- An intermediate gear that passes torque to the output gear of a small servo motor.
- Datum: its own axis, a fixed steel pin 2 mm across; z = 0 is the output gear's middle plane.
- Output gear: acetal, 20 teeth, axis 14.85 mm away, teeth from z = -3 to 3 mm.
- Driving pinion: acetal, 10 teeth, axis 10.35 mm away on nearly the opposite side, teeth from z = -3.4 to 3 mm.
- Both have module 0.9 and a 25 degree pressure angle.
- Housing bosses 4.4 mm across stand at z = -3.1 and 3.1 mm. The room round the gear is 14.4 mm across.
- Output torque: 0.17 N m rated, 0.5 N m stalled, at 117 rpm loaded.
- Greased for life, indoors.
- 300,000 a year.

The centre distances settle the teeth: 14.85 / 0.45 - 20 = 13, and the pinion's distance gives the same number. At 25 degrees, 13 teeth need no undercut.

Both neighbours are acetal, so I mould this gear in nylon; unlike plastics wear each other less. It runs loose on the pin in a 2.12 mm bore.

The teeth are 6 mm wide, as on the output gear, with 0.1 mm to each boss. At stall each mesh carries 0.5 N m / 9 mm = 56 N. The two forces nearly add on the pin, so the bore sees about 111 N / (2 x 6 mm) = 9 MPa, and a third of that at the rated torque.

Recesses of 0.7 and 3 mm in the two faces leave a 2.3 mm web between rim and hub, so the blank shrinks more evenly. Three pin gates lie in the shallow recess. They fill the gear evenly round its axis, and their marks stay off the boss face.

The part in CadQuery (millimetres):

```python
"""Last idler."""

import math
import cadquery as cq


def polar(length, angle, start=(0, 0)):
    return start[0] + length * math.cos(math.radians(angle)), start[1] + length * math.sin(math.radians(angle))


STEEL_PIN_D = 2.0
STAGE_4 = (0.9, 10, 20)
LAST_IDLER_TEETH = 13
STAGE_4_Z = (-3, 3)
GEAR_PLAY = 0.12
GATE_DISH = 0.7


def spur(teeth, module, start, end, pressure=25, addendum=1.0, thinned=0.1):
    """An involute gear with a tooth on +x; each tooth is thinned by so many modules, for backlash."""
    pitch_r = module * teeth / 2
    base_r, tip_r, root_r = pitch_r * math.cos(math.radians(pressure)), pitch_r + addendum * module, pitch_r - 1.25 * module
    involute = lambda r: math.degrees(math.tan(a := math.acos(min(base_r / r, 1))) - a)
    half = lambda r: math.degrees((math.pi / 2 - thinned) / teeth) + involute(pitch_r) - involute(r)
    outline = cq.Workplane("XY", origin=(0, 0, start)).moveTo(*polar(root_r, -half(root_r)))
    for k in range(teeth):
        at = 360 * k / teeth
        if k:
            outline = outline.lineTo(*polar(root_r, at - half(root_r)))
        outline = (
            outline
            .threePointArc(polar(pitch_r, at - half(pitch_r)), polar(tip_r, at - half(tip_r)))
            .lineTo(*polar(tip_r, at + half(tip_r)))
            .threePointArc(polar(pitch_r, at + half(pitch_r)), polar(root_r, at + half(root_r)))
        )
    return outline.close().extrude(end - start)


def turned(*points):
    """The profile (radius, height) revolved about z."""
    return cq.Workplane("XZ").polyline(points).close().revolve(360, (0, 0, 0), (0, 1, 0))


def dish(inner_d, outer_d, face, floor):
    """A ring pocket that thins a gear's web."""
    lean = math.copysign(0.15, outer_d - inner_d)
    return turned((inner_d / 2, face), (outer_d / 2, face), (outer_d / 2 - lean, floor), (inner_d / 2 + lean, floor))


def make_last_idler():
    return (
        spur(LAST_IDLER_TEETH, STAGE_4[0], *STAGE_4_Z)
        .faces(">Z").workplane(origin=(0, 0, 0))
        .hole(STEEL_PIN_D + GEAR_PLAY)
        .cut(dish(4.2, 7.4, STAGE_4_Z[1], STAGE_4_Z[1] - GATE_DISH))
        .cut(dish(4.2, 7.2, STAGE_4_Z[0], 0))
    )


result = make_last_idler()
```
